- One of two uprights that carry a mobile robot's camera beam; 40 a year.
- Foot: stands on a flat deck. Corner brackets on two opposite sides hold it, each with an M5 screw 17 mm above the deck.
- Head: a 30 mm high beam lies on top, its underside 344 mm above the deck. It has a 5.5 mm hole on the upright's axis.
- The uprights are 166 mm apart.
- A sign is fixed to the outer face by an M5 screw, 61 mm above the deck.
- Loads: about 4 kg in all on the two, and 100 N from a hand that hits the emergency stop, 299 mm above the deck, along the line of the uprights.
- Indoors, dry.

Everything but the beam fixes to the sides with M5 screws, so a slotted profile saves drilling: nuts in its slots take the brackets and the sign at any height. I use 20 mm profile in 6063-T6.

The blow on the stop button governs. If each post stood alone as a cantilever with half of it, the foot would see 50 x 299 = 15 N m, and 15,000 / 700 mm³ = 21 MPa. The beam joins the heads, so the real figure is lower.

The post is sawn to 344 mm, square at both ends, since its length sets the beam's height. Only the top of the core hole is tapped, M5 and 18 mm deep. An M5 x 45 screw through the beam and a 2 mm washer reaches 13 mm into it. The foot needs no thread, as the brackets hold it.

The part in build123d (millimetres):

```python
"""Post."""

import math
from build123d import *

DECK_TOP = 484
END_THREAD = {5: 18, 8: 24}
BEAM_Z = 843
POST_L = BEAM_Z - 15 - DECK_TOP
SLOT = {20: (6.2, 1.6, 11, 6.1, 1.5, 4.2), 30: (8.2, 2.1, 16.6, 9, 2.1, 6.8)}  # opening, lip, width, depth, web, core: slot 6 and slot 8
CUT = Mode.SUBTRACT
CENTRE = [(0, 0)]


def above(z, spots=CENTRE):
    return [Pos(x, y, z) for x, y in spots]


def drill(d, depth, places):
    with Locations(*places):
        Cylinder(d / 2, depth, align=(Align.CENTER, Align.CENTER, Align.MAX), mode=CUT)


def prism(sketch, z0, z1, plane=Plane.XY, mode=Mode.ADD):
    extrude(plane.offset(z0) * sketch, amount=z1 - z0, dir=plane.z_dir, mode=mode)


def outline(points, r=0):
    face = Face(Wire.make_polygon(points))
    return face.fillet_2d(r, face.vertices()) if r else face


def slot_outline(size):
    """The outline of a stock T-slot profile."""
    mouth, lip, wide, deep, web, _ = SLOT[size]
    h, flank = size / 2, size / 2 - web / math.sqrt(2)
    half = [(h - 1, 0), (mouth / 2, 0), (mouth / 2, lip), (wide / 2, lip), (wide / 2, flank - wide / 2), (flank - deep, deep)]
    side = [(-u, d - h) for u, d in half] + [(u, d - h) for u, d in half[::-1]]
    return [(x * c - y * s, x * s + y * c) for c, s in ((1, 0), (0, 1), (-1, 0), (0, -1)) for x, y in side]


def slot_profile(size, length):
    prism(outline(slot_outline(size)), 0, length)
    drill(SLOT[size][5], length, above(length))


with BuildPart() as p:
    slot_profile(20, POST_L)
    drill(5, END_THREAD[5], above(POST_L))

result = p.part
```
